- Two jobs in one pair of snips: it drives a blade's tail from the handle, and it is the pivot for a thumb latch outside the handle.
- Datum: outer face of the near handle wall.
- Handle: a channel 13 mm wide outside, with 2 mm walls and 6 mm holes.
- Blade tail: hub 8.6 mm wide with a 6 mm bore, turning on the bolt between the walls.
- Latch: 1.5 mm thick with an 8 mm hole. Under it lies a wave washer, 8.2 mm bore, which must work at a height of 0.6 mm whatever the nut's torque.
- Far side: 1 mm washer, M5 lock nut at most 6.2 mm high. The bolt must not turn with the nut.
- Load: up to 1.8 kN from the tail.
- 20,000 a year, outdoors.

The wave washer's height must not depend on the nut, so the bolt has a collar under its head that bears on the handle wall. It is 2.1 mm long, latch plus washer, and 7.85 mm across, so that the latch swings freely on it.

Below the collar, a knurl of 6.15 mm bites into the near hole and holds the bolt still. The 5.9 mm shank ends flush with the far wall, 13 mm from the collar, where washer and nut seat on it. They therefore cannot squeeze the channel onto the tail.

The tail loads the shank over 8.6 mm, between walls 11 mm apart at their centres. That bends it with about 3.0 Nm, or 150 MPa. Cold-headed 23MnB4, hardened and plated, carries this easily. A domed head, 9.8 mm across, retains the latch.

The part in OpenSCAD (millimetres):

```openscad
// Latch bolt. The origin is under the head, z toward the dome; the near wall's outer face lies at z = -2.1.

$fn = 96;

PIN_HOLE = 6;
CHANNEL_W = 13;
LATCH_T = 1.5;
LATCH_HOLE = 8;
WASHER_GAP = 0.6;
// M5; washer and nut tighten against the end of the shank
PIN_D = 5.9;
PIN_THREAD = [5, 0.8];
PIN_THREAD_L = 8.8;
// over the crests of a straight knurl; pressed into the near wall, it keeps the bolt from turning
KNURL_D = PIN_HOLE + 0.15;
KNURL_L = 1.8;
DOME_D = 9.8;
DOME_H = 2.8;
DOME_RIM = 0.6;
LATCH_COLLAR = [LATCH_HOLE - 0.15, WASHER_GAP + LATCH_T];  // it bears on the wall and fixes the room for latch and wave washer
TIP_CHAMFER = 0.5;

// A domed bolt: its head, plain steps [diameter, depth], and a thread that stops one pitch short of them.
module bolt(steps, thread, pitch, length) {
    core = thread - 0.65 * pitch;
    neck = steps[len(steps) - 1][1] + pitch;

    // The dome is level at its top and ends at the rim
    rise = DOME_H - DOME_RIM;
    dome_r = (pow(DOME_D / 2, 2) + pow(rise, 2)) / (2 * rise);
    dome_angle = asin(DOME_D / 2 / dome_r);
    dome_steps = 24;

    shank = concat(steps, [[core, neck]]);

    rotate_extrude()
        polygon(concat(
            [for (i = [0 : dome_steps])
                let (a = dome_angle * i / dome_steps)
                [dome_r * sin(a), DOME_H - dome_r * (1 - cos(a))]],
            [[DOME_D / 2, 0]],
            [for (i = [0 : len(shank) - 1], end = [0, 1])
                let (top = i == 0 ? 0 : shank[i - 1][1])
                [shank[i][0] / 2, end == 0 ? -top : -shank[i][1]]],
            [
                [thread / 2, -neck],
                [thread / 2, TIP_CHAMFER - length],
                [thread / 2 - TIP_CHAMFER, -length],
                [0, -length]
            ]
        ));
}

// A linkage bolt whose shank, from its collar on, is as long as the stack of walls.
module pin(stack, collar) {
    seat = collar[1];
    bolt(
        [collar, [KNURL_D, seat + KNURL_L], [PIN_D, seat + stack]],
        PIN_THREAD[0], PIN_THREAD[1],
        seat + stack + PIN_THREAD_L
    );
}

pin(CHANNEL_W, LATCH_COLLAR);
```
